A bundle of camera cables, 20 mm thick, runs up beside the foot of a robot arm. As the arm turns, the bundle slides to and fro and pulls sideways; allow 20 N. Please design the piece that keeps it in place without wearing its jackets.

Datum: centre of the mounting plate's top face, z square to the plate. The plate is 12 mm thick and its edge lies at x -122. That edge has two M5 threads, 13 mm deep, at y ±10, z -6. Above the plate the arm's foot overhangs to x -124. Its side is rounded in plan and leans in by 8° as it rises, so that at y 40, z 90 it lies at x -107.

The bundle should pass through x -138, y 40, z 90, leaning 15° from z about the x axis. It must move freely along its length. Indoor use, five pieces a year.

The cables need a smooth ring in the air, tilted to their path, on a foot that fits a plate's edge. At five a year that is a printed piece, in PA12, with no tooling. Printed PA12 is grainy and would rub the jackets, so the guide is vapour-smoothed after printing. That treats the whole piece, and none of its fits is close enough to be upset by it.

The ring is a torus of 10 mm section with a 36 mm bore. It has no edge to cut a jacket, and the 20 mm bundle has 16 mm of play to slide and tilt. The ring reaches in to x -110. It comes nearest to the arm's foot at y 35, where it lies at x -110.6 and the foot's rounded side at x -108.7: about 2 mm clear.

A 12 mm thick upright carries it. Its foot is 3 mm thicker toward the plate, which holds the upright 1 mm clear of the overhanging arm foot. Two M5 screws pass through 15 mm of plastic.

With 20 N at the ring, 90 mm above the plate, the upright bends by 1.8 N m. Its section there, 34 x 12 mm, sees 1,800 / 816 = 2.2 MPa.

The model, in CadQuery:

```python
"""Bundle guide. Stands on the mounting plate's edge; the bundle slides through its ring as the arm draws on it."""

import cadquery as cq

CLEAR = {2: 2.4, 3: 3.4, 4: 4.5, 5: 5.5, 6: 6.6, 8: 9, 10: 11}
BASE_HALF = 124
TILT_PLATE = 12
GUIDE_BORE = 36

GUIDE_SCREWS = [(y, -TILT_PLATE / 2) for y in (-10, 10)]
BASE_EYE = (-BASE_HALF - 14, 40, 90)

edge = 2 - BASE_HALF

post = (
    cq.Workplane("YZ", origin=(edge - 15, 0, 0))
    .polyline([(-17, -TILT_PLATE), (17, -TILT_PLATE), (21, 86), (8, 86), (-17, 0)])
    .close()
    .extrude(12)
    .edges("|X").edges(">Z").edges("<Y")
    .chamfer(4)
)

foot = cq.Workplane("XY", origin=(edge - 3, -17, -TILT_PLATE)).box(3, 34, TILT_PLATE - 0.5, centered=False)

# the print is vapour-smoothed, so that its grain doesn't rub the jackets
ring = (
    cq.Workplane("XZ")
    .moveTo(GUIDE_BORE / 2 + 5, 0)
    .circle(5)
    .revolve(360, (0, 0, 0), (0, 1, 0))
    .rotate((0, 0, 0), (1, 0, 0), 15)
    .translate(BASE_EYE)
)

screws = (
    cq.Workplane("YZ", origin=(edge - 15, 0, 0))
    .pushPoints(GUIDE_SCREWS)
    .circle(CLEAR[5] / 2)
    .extrude(15)
)

guide = post.union(foot).union(ring).cut(screws)

result = guide
```
